On the left side of a welding robot's forearm, a toothed belt runs in an open pocket, and this cover closes it. Coordinates are (x, z) from the wrist axis, x forward.

The forearm's flat face has this outline: outer arcs of radius 50 at (0, 0), 400 at (−260, −290), 28 at (−336, 76) and 26 at (−338, −6), then a hollow of radius 180 about (−222, −181), all joined by tangents. The pocket leaves a rim 10 mm wide, which can be tapped. Pulleys and shafts stand up to 11 mm proud of the face.

The cover sits right beside the arc, so it gets hot spatter, and now and then a knock from a fixture. Fitters take it off to tension the belt. It should look like part of the forearm. Quantity: 400 a year.

Spatter beside the arc rules out a thin plastic cover, and the curved shape suits casting. At 400 a year a sand pattern is enough, so it is cast in A356, faced on the joint, drilled and painted.

The joint face copies the forearm's outline and its 10 mm rim, with room for a gasket between them. The cover is 19 mm high, with rounded shoulders. Inside it is 14 mm deep, which clears the 11 mm of pulleys and shafts, and the outer skin is 5 mm thick.

Twelve M4 screws go round the middle of the rim, about 82 mm apart. Their heads sit in scallops milled into the edge, 7 mm above the joint, so the screws stay short and a hex key reaches them from the side of the arm. The scallops are 8 mm wide for 7 mm heads and run out through the edge. Their sharp edges are deburred.

The model, in CadQuery:

```python
"""Left cover."""

import math
import cadquery as cq


def grown(circles, by):
    """An outline offset outward."""
    return [(a, b, r + by) for a, b, r in circles]


def bends(circles):
    """The arcs of a band laid anticlockwise round circles (u, v, radius), as (u, v, radius, start, sweep); a negative radius is a hollow."""
    normals = [math.atan2(b[1] - a[1], b[0] - a[0]) - math.acos((a[2] - b[2]) / math.dist(a[:2], b[:2])) for a, b in zip(circles, circles[1:] + circles[:1])]
    return [(*c, normals[k - 1], math.copysign((math.copysign(1, c[2]) * (normals[k] - normals[k - 1])) % math.tau, c[2])) for k, c in enumerate(circles)]


def on_arc(arc, share):
    u, v, r, start, sweep = arc
    return u + r * math.cos(start + sweep * share), v + r * math.sin(start + sweep * share)


def along(circles, count, start=0.0):
    """Even spots round an outline."""
    fine = [on_arc(arc, k / 60) for arc in bends(circles) for k in range(61)]
    fine.append(fine[0])
    run = [0]
    for a, b in zip(fine, fine[1:]):
        run.append(run[-1] + math.dist(a, b))
    spots = []
    for k in range(count):
        s = run[-1] * (k + start) / count
        i = max(j for j, length in enumerate(run) if length <= s)
        share = (s - run[i]) / (run[i + 1] - run[i])
        spots.append(tuple(round(a + (b - a) * share, 1) for a, b in zip(fine[i], fine[i + 1])))
    return spots


CLEAR = {3: 3.4, 4: 4.5, 5: 5.5, 6: 6.6, 8: 9.0, 10: 11.0, 12: 13.5, 16: 18.0}
FOREARM = [(0, 0, 50), (-260, -290, 400), (-336, 76, 28), (-338, -6, 26), (-222, -181, -180)]
RIM = 10
COVER_LAYERS = [(0, 0), (4, 0.3), (8, 0.9), (14, 3), (17.5, 6.7), (19, 13)]
COVER_ROOM = [(-4, RIM), (11, RIM + 0.8), (14, RIM + 4)]
COVER_SCREW_SEAT = 7
COVER_SPOTS = along(grown(FOREARM, -RIM / 2), 12, 0.1)


def wrap(circles, y):
    """The outline of circles and the tangents between them, at that level."""
    arcs = bends(circles)
    outline = cq.Workplane("XZ", origin=(0, y, 0)).moveTo(*on_arc(arcs[0], 0))
    for k, arc in enumerate(arcs):
        if k:
            outline = outline.lineTo(*on_arc(arc, 0))
        outline = outline.threePointArc(on_arc(arc, 0.5), on_arc(arc, 1))
    return outline.close().val()


def layered(layers, ruled=False):
    """A solid lofted through layers (level, inset)."""
    wires = [wrap(grown(FOREARM, -inset), y) for y, inset in layers]
    return cq.Workplane(obj=cq.Solid.makeLoft(wires, ruled))


def scallops():
    """The room for the screws' heads, open to the outside of the cover."""
    beyond = along(grown(FOREARM, 3), 600)
    room = cq.Workplane("XZ", origin=(0, COVER_SCREW_SEAT, 0))
    tools = []
    for spot in COVER_SPOTS:
        end = min(beyond, key=lambda p: math.dist(p, spot))
        angle = math.degrees(math.atan2(end[1] - spot[1], end[0] - spot[0]))
        middle = ((spot[0] + end[0]) / 2, (spot[1] + end[1]) / 2)
        tools.append(room.pushPoints([middle]).slot2D(math.dist(spot, end) + 8, 8, angle).extrude(-13, combine=False))
    return tools


cover = layered(COVER_LAYERS).cut(layered(COVER_ROOM, ruled=True))

for scallop in scallops():
    cover = cover.cut(scallop)

screw_holes = cq.Workplane("XZ").pushPoints(COVER_SPOTS).circle(CLEAR[4] / 2).extrude(20, both=True)
cover = cover.cut(screw_holes)

result = cover
```
